Balls of 40 to 40.6 mm leave a round bucket and must be led round its side to a launching head. 200 a year.

Datum: bucket axis, floor underside; x right, y back.
- Entry: a 45 mm hole in the wall. Its level axis is 29.5 mm up, passes 48.7 mm behind the bucket's centre and heads 4° forward of x.
- Exit: a 48 mm pipe, 44 mm bore, ends at (104.5, -49.2, 39.9). It heads forward and left at 45°, rising 5°.
- Below: a platform with its top at height 0. A foot of the exit pipe, 10 mm across, stands on it at (85, -66).
- The wall is 148 mm across outside at the floor's underside, widens upward by 11° a side and steps out 0.8 mm at 51 mm. Screws of 2.9 mm go in at -39° and 65°, both 84 mm up.
- Hold two 2.5 mm leads 10 mm off the wall at 30°, 63 mm up, and one at (116, -37, 66).
- Stop a lock handle 28.8 mm from the exit pipe's axis, 10 mm along it, on its front right side, 53° below level.
- A knock on the head: 10 N at 150 mm.

The ball must turn through 131° between two fixed openings at different heights, whose axes meet in one tilted plane. A bent tube with a fitted saddle would be costly to mould, so it is printed in PA12 powder.

The tube has a 44 mm bore, 3.4 mm more than the largest ball, and 2 mm walls. Its centreline bends at 55 mm radius. The knock bends it with only 1,500 / 3,190 = 0.5 MPa.

A 2 mm saddle follows the bucket's taper over 102°, with relief over the step so that it seats on the wall. Two ears carry it up to the screws. A 50 mm window opens the saddle, and a 3 mm web runs under the elbow.

At the exit a socket of 48.5 mm bore and 13 mm depth takes the pipe with glue. A stud on it stops the handle. The lead clips have mouths narrower than the leads, which are pushed in.

The part in CadQuery (millimetres):

```python
"""Outlet."""

import cadquery as cq
from math import cos, degrees, radians, sin, tan

WIDE_PLAY = 0.5
FLOOR_D = 148
TAPER = 11
STEP_PITCH, STEP_COUNT, STEP_OUT = 51, 4, 0.8
STEP_RISE = 2
SADDLE_SCREWS = [(-39, 84), (65, 84)]
SADDLE_FROM, SADDLE_T, SADDLE_BOSSES, SADDLE_EAR, EAR_ANGLES = -34, 2, (7, 4), 22, (-55, -100)
SADDLE_ARC, SADDLE_Z, SADDLE_WINDOW_AT, SADDLE_WINDOW_D = 102, (4, 71), (-9, 36), 50
KNUCKLE = (70, -107, 47)
PIPE_D, PIPE_BORE, PIPE_RISE = 48, 44, 7
NECK_L, NECK_BEND, NECK_TURN, RUN_L, ELBOW_BEND = 13, 26, 45, 38, 55  # behind the head
OUTLET_HEADING, OUTLET_FROM = -4, 20  # the pipe leaves the bucket level and nearly along the balls' circle
PIPE_FEET = [(70, -84), (85, -66)]
WALL_CLIP_AT, PIPE_CLIP_AT, CLIP_H, CLIP_PITCH = (30, 63), (116, -37, 56), 10, 4.5  # clips for the motors' leads
BELL_D, BELL_L = 52, 13  # the socket that joins elbow and neck
LOCK_STOP_AT, LOCK_STOP_ANGLE, LOCK_STOP_R = 10, -53, 28.8  # a stud under it, which stops the tilt lock's handle
KEEL_HEADING, KEEL_FROM, KEEL_FLAT, KEEL_L, KEEL_RISE, KEEL_T = 30, 7, 18, 51, 15, 3
LEAD_D = 2.5
CLEAR = {1.6: 1.8, 2.2: 2.5, 2.5: 2.8, 2.9: 3.3, 3: 3.4, 4: 4.5, 5: 5.5}
Y = cq.Vector(0, 1, 0)
Z = cq.Vector(0, 0, 1)


def polar(radius, angle, about=(0, 0)):
    return about[0] + radius * cos(radians(angle)), about[1] + radius * sin(radians(angle))


PIPE_PLACE = cq.Plane(
    cq.Vector(*KNUCKLE), cq.Vector(1, 0, 0), cq.Vector(0, sin(radians(PIPE_RISE)), cos(radians(PIPE_RISE)))
)
JOINT_AT = PIPE_PLACE.toWorldCoords(
    polar(RUN_L, 90 - NECK_TURN, polar(NECK_BEND, 180 - NECK_TURN, (NECK_BEND, NECK_L)))
)
RUN_WAY = PIPE_PLACE.toWorldCoords(polar(1, 90 - NECK_TURN)) - PIPE_PLACE.origin
MOUTH_WAY = cq.Vector(*polar(1, OUTLET_HEADING))
ELBOW_TURN = degrees(RUN_WAY.getAngle(MOUTH_WAY * -1))
ELBOW_END = JOINT_AT + (RUN_WAY - MOUTH_WAY) * (ELBOW_BEND * tan(radians(ELBOW_TURN / 2)))
OUTLET_X, OUTLET_Z = ELBOW_END.dot(MOUTH_WAY), ELBOW_END.z


def peg(at, way, d, length):
    """A round boss from a point along a direction."""
    return cq.Workplane(obj=cq.Solid.makeCylinder(d / 2, length, at, way))


def lead_in(at, way, d, size=0.4):
    """A chamfer at the mouth of a bore that runs from at along way."""
    return cq.Workplane(obj=cq.Solid.makeCone(d / 2 + size, d / 2 - size, 2 * size, at, way))


def turned(points, arc=360):
    """A body of revolution about z from (radius, height) corners."""
    return cq.Workplane("XZ").polyline(points).close().revolve(arc, (0, 0, 0), (0, 1, 0))


def wall_r(z):
    return FLOOR_D / 2 + z * tan(radians(TAPER)) + STEP_OUT * min(max(z, 0) // STEP_PITCH, STEP_COUNT)


def on_wall(azimuth, z, out=0):
    """The place on the bucket's wall, with its z pointing outward."""
    normal = cq.Vector(*polar(cos(radians(TAPER)), azimuth), -sin(radians(TAPER)))
    return cq.Plane(
        cq.Vector(*polar(wall_r(z), azimuth), z) + normal * out, cq.Vector(*polar(1, azimuth + 90)), normal
    )


def wall_line(out, bottom, top):
    """The stepped wall between two heights as (radius, height) corners, moved outward by out."""
    shift = out / cos(radians(TAPER))
    points = [(wall_r(bottom), bottom)]
    for k in range(1, STEP_COUNT + 1):
        if bottom < (z := k * STEP_PITCH) < top:
            points += [(wall_r(z - STEP_RISE), z - STEP_RISE), (wall_r(z), z)]
    return [(r + shift, z) for r, z in [*points, (wall_r(top), top)]]


def bucket_body(out, bottom=0, top=130, relief=0):
    """All that lies inside the wall, to trim what fits against it; relief: room over each step."""
    body = turned([(0, bottom), *wall_line(out, bottom, top), (0, top)])
    for z in range(STEP_PITCH, top, STEP_PITCH) if relief else ():
        body = body.union(turned([
            (0, z - 5),
            (wall_r(z - 5) - 1, z - 5),
            (wall_r(z - 4) + 2 * relief, z - 4),
            (wall_r(z + 3) + relief, z + 3),
            (wall_r(z + 4) - 1, z + 4),
            (0, z + 4),
        ]))
    return body.rotate((0, 0, 0), (0, 0, 1), 180)


def pipe_way():
    """The ball's way through the elbow, back into the bucket."""
    centre = (0, ELBOW_BEND)
    return (
        cq.Workplane(cq.Plane(JOINT_AT, RUN_WAY, MOUTH_WAY.cross(RUN_WAY)))
        .moveTo(0, 0)
        .threePointArc(polar(ELBOW_BEND, ELBOW_TURN / 2 - 90, centre), polar(ELBOW_BEND, ELBOW_TURN - 90, centre))
        .polarLine(OUTLET_X - OUTLET_FROM, ELBOW_TURN)
    )


PIPE_JOINT = cq.Plane(JOINT_AT, RUN_WAY.cross(Z), RUN_WAY * -1)


def pipe_body(d):
    start = cq.Plane(JOINT_AT, MOUTH_WAY.cross(RUN_WAY), RUN_WAY)
    return cq.Workplane(start).circle(d / 2).sweep(pipe_way())


WALL_CLIP, PIPE_CLIP = on_wall(*WALL_CLIP_AT), cq.Plane(cq.Vector(*PIPE_CLIP_AT), Y * -1, Z)


def lead_clip(place, *offsets):
    """A post with a channel along its x for each lead, which is pushed in past a narrower mouth."""
    clip = cq.Workplane("XY").box(5, CLIP_PITCH * len(offsets) + 1, CLIP_H + 2, centered=(True, True, False))
    for y in offsets:
        clip = clip.cut(cq.Workplane("YZ").center(y, CLIP_H).circle(LEAD_D / 2).extrude(2.5, both=True))
        clip = clip.cut(cq.Workplane("YZ").center(y, CLIP_H + 1.5).rect(0.8 * LEAD_D, 3).extrude(2.5, both=True))
    return cq.Workplane(obj=clip.val().moved(place.location))


saddle = [*wall_line(-1, *SADDLE_Z), *reversed(wall_line(SADDLE_T, *SADDLE_Z))]
outlet = turned(saddle, SADDLE_ARC).rotate((0, 0, 0), (0, 0, 1), SADDLE_FROM)
window = on_wall(*SADDLE_WINDOW_AT, -10)
outlet = outlet.cut(peg(window.origin, window.zDir, SADDLE_WINDOW_D, 15))

for hole, high, angle in zip(SADDLE_SCREWS, SADDLE_BOSSES, EAR_ANGLES):  # an ear and a boss for each screw
    place = on_wall(*hole, -4)
    ear = (
        cq.Workplane(place)
        .pushPoints([polar(SADDLE_EAR / 2, angle)])
        .slot2D(SADDLE_EAR + 10, 10, angle)
        .extrude(4 + SADDLE_T)
    )
    outlet = outlet.union(ear).union(peg(place.origin, place.zDir, 8, high + 4))

outlet = (
    outlet.union(pipe_body(PIPE_D))
    .union(lead_clip(WALL_CLIP, -CLIP_PITCH / 2, CLIP_PITCH / 2))
    .union(lead_clip(PIPE_CLIP, 0))
)

joint, ahead = PIPE_JOINT.origin, PIPE_JOINT.zDir
stop_way = PIPE_JOINT.toWorldCoords(polar(1, LOCK_STOP_ANGLE)) - joint
outlet = outlet.union(peg(joint - ahead * 3, ahead, BELL_D, BELL_L + 3))
outlet = outlet.union(peg(joint + ahead * LOCK_STOP_AT, stop_way, 5, LOCK_STOP_R))

keel = cq.Plane(
    cq.Vector(*PIPE_FEET[1]), cq.Vector(*polar(1, KEEL_HEADING)), cq.Vector(*polar(1, KEEL_HEADING - 90))
)
outlet = outlet.union(
    cq.Workplane(keel)
    .polyline([
        (KEEL_FROM, 0), (KEEL_FLAT, 0), (KEEL_L, KEEL_RISE), (KEEL_L, OUTLET_Z), (KEEL_FROM, OUTLET_Z),
    ])
    .close()
    .extrude(KEEL_T / 2, both=True)
)

outlet = (
    outlet.cut(bucket_body(0, -1, relief=0.3))
    .cut(pipe_body(PIPE_BORE))
    .cut(peg(joint, ahead, PIPE_D + WIDE_PLAY, RUN_L))
    .cut(lead_in(joint + ahead * BELL_L, ahead * -1, PIPE_D + WIDE_PLAY, 0.6))
)
for place in (on_wall(*hole, -1) for hole in SADDLE_SCREWS):
    outlet = outlet.cut(peg(place.origin, place.zDir, CLEAR[2.9], 10))

result = outlet
```
